Under the two doors on each side of a delivery cabinet runs a sill that closes the gap below them and steadies their lower hinge pins. It lies on the floor plate against an upright aluminium frame, and ends flush with the floor's edge, 20 mm outboard of that frame. It spans the 766 mm between a rear corner and a door post. The doors' lowest bushes, 12 mm long, rest on it 30 mm above the floor. The 6 mm pins stand 371 mm to each side of its middle and 12 mm outboard of the frame, and continue into the floor. An M4 screw from inside, 8 mm above the floor, locks each pin. A person leaning on an open door loads a pin sideways with 150 N. The sill stands in rain. 40 a year.

A stock 6063 box profile, 30 mm high and 20 mm wide with a 2 mm wall, meets all three faces at once: floor, frame and the doors' bushes. It only needs sawing to 766 mm and drilling, and it welds to the aluminium around it.

For each pin a 6.2 mm hole passes through both the upper and the lower wall, 2 mm outboard of the profile's centre. The two walls hold the pin upright, 28 mm apart between their middles. The middle of the door's bush pushes on the pin 7 mm above the middle of the upper wall, so this wall takes more than the load itself: 150 x (28 + 7) / 28 = 188 N. The pressure there is 188 / (6 x 2) = 15.7 MPa, well under the 60 MPa or so at which 6063 yields beside a weld.

A 5.5 mm hole in the inner wall alone lets the locking screw through to the pin. The outer wall stays whole there, so nobody can reach the screw from outside. The pin holes are drilled after welding, in line with those in the floor, because welding would pull them out of line.

The part in CadQuery (millimetres):

```python
"""Side sill. X runs along it and +Y points outboard; the origin is its centre, 15 above the floor and 10 outboard of the frame."""

import cadquery as cq

HALF_L, HALF_W, CORNER = 515, 345, 30
ARC_X = HALF_L - CORNER
SHEET = 2
SIDES = (-1, 1)  # toward either end of the sill
CLEAR = {3: 3.4, 4: 4.5, 5: 5.5, 6: 6.6, 8: 9}  # clearance holes by thread
MEET_X = -102
SILL_H = 30
SILL_W = 20
PROFILE_R = 0.5
FACE_Y = HALF_W - SILL_W
DOOR_W = 377.5
HINGE_IN = 8
HEEL_GAP = 4
MEET_GAP = 1.5
ROD_D = 6
PIN_SCREW_Z = 8
HINGE_SPAN = MEET_GAP + DOOR_W - HINGE_IN
HINGE_Y = HALF_W - HINGE_IN
POST_X = MEET_X + MEET_GAP + DOOR_W + HEEL_GAP


def box_tube(w, h, wall, r, length):
    outer = cq.Workplane("XY").box(length, w, h).edges("|X").fillet(r)
    inner = (
        cq.Workplane("XY")
        .box(length, w - 2 * wall, h - 2 * wall)
        .edges("|X")
        .fillet(max(r - wall, 0.2))
    )
    return outer.cut(inner)


ROD_HOLE, SILL_L = ROD_D + 0.2, POST_X + ARC_X
SILL_ROD_Y = HINGE_Y - FACE_Y - SILL_W / 2

hinge_points = [(s * HINGE_SPAN, 0) for s in SIDES]

rod_holes = (
    cq.Workplane("XY", origin=(0, SILL_ROD_Y, -SILL_H / 2))
    .pushPoints(hinge_points)
    .circle(ROD_HOLE / 2)
    .extrude(SILL_H)
)
screw_holes = (
    cq.Workplane("XZ", origin=(0, -SILL_W / 2, PIN_SCREW_Z - SILL_H / 2))
    .pushPoints(hinge_points)
    .circle(CLEAR[5] / 2)
    .extrude(-SHEET)
)

result = box_tube(SILL_W, SILL_H, SHEET, PROFILE_R, SILL_L).cut(rod_holes).cut(screw_holes)
```
